An upright shaft turns three discs that hold back a drone's drop load, one ball on each. Heights are from the shaft's lower end, level with the underside of the lowest disc.

- Hubs with 10 mm bores are fixed by 3 mm cross pins at heights 11, 150, 239.5 and 344, all in one direction. When the loading blow below falls, they lie square to the plane in which it bends the shaft.
- Two plain bushes, 10 mm bore and 10 mm long, start at heights 135 and 257. In half the positions both sit 8 mm lower.
- A servo's arm turns the top hub; it needs everything above 353 mm.
- When a ball is loaded onto the lowest disc, it strikes at height 6 with about 220 N down, 76 mm from the axis, and 84 N sideways toward the shaft.
- Turning torque up to 3.2 N m; powder and rain.
- 400 a year.

The loading blow decides the material. Both parts of the force bend the shaft the same way, and the moment is greatest where it enters the lower bush: 220 × 76 + 84 × 129 = 27.5 N m. A 9.95 mm bar has 97 mm³ to resist it, so the stress is about 285 MPa. At the pin hole just above that bush some 24 N m remain. The hole lies square to the bending and leaves 92 mm³, so the stress there is about 260 MPa; turned a quarter, it would leave only 49 mm³ and bring the bar to some 490 MPa. 6061 yields at some 240 MPa and would stay bent; 7075 yields at about 500 MPa and weighs only 4% more.

The diameter leaves 0.05 mm of play in the bushes. I turn the bar, grind it to size and anodise it. One plain diameter lets every hub and bush slide on from an end, helped by 0.4 mm chamfers.

It is 349 mm long and stops 4 mm below the servo's arm. The four 3 mm holes are drilled through in one setting, since they share a direction.

The part in FreeCAD (millimetres):

```python
"""Gate shaft. Three discs (FINGER) are pinned to it, and between the upper two a detent wheel that holds each position.
Z = 0 lies 14 mm below the shaft's lower end, so each z here is 14 more than the height in the brief."""

import FreeCAD as App
import Part
from FreeCAD import Vector

LEAD_IN = 0.4
FINGER_T = 6
FINGER_TOPS = (20, 175, 353)
FINGER_HUB = (20, 10)
DETENT_WHEEL = (31.2, 4)
DETENT_TOP = 262.5
GATE_D = 10
GATE_PLAY = 0.05
GATE_PIN = 3
GATE_FOOT, GATE_HEAD = FINGER_TOPS[0] - FINGER_T, FINGER_TOPS[2] + FINGER_HUB[1]
GATE_PINS = (FINGER_TOPS[0] + FINGER_HUB[1] / 2, FINGER_TOPS[1] - FINGER_T - FINGER_HUB[1] / 2, FINGER_TOPS[2] + FINGER_HUB[1] / 2,
             DETENT_TOP - DETENT_WHEEL[1] - FINGER_HUB[1] / 2)
Y = Vector(0, 1, 0)
Z = Vector(0, 0, 1)


def hole(shape, at, way, d, depth):
    """Cuts a round hole from a point along a direction."""
    return shape.cut(Part.makeCylinder(d / 2, depth, at, way))


def boss(at, way, d, height):
    return Part.makeCylinder(d / 2, height, at, way)


shaft = boss(Vector(0, 0, GATE_FOOT), Z, GATE_D - GATE_PLAY, GATE_HEAD - GATE_FOOT)
shaft = shaft.makeChamfer(LEAD_IN, [e for e in shaft.Edges if isinstance(e.Curve, Part.Circle)])
for z in GATE_PINS:
    shaft = hole(shaft, Vector(0, -GATE_D, z), Y, GATE_PIN, 2 * GATE_D)

result = shaft
Part.show(result)
```
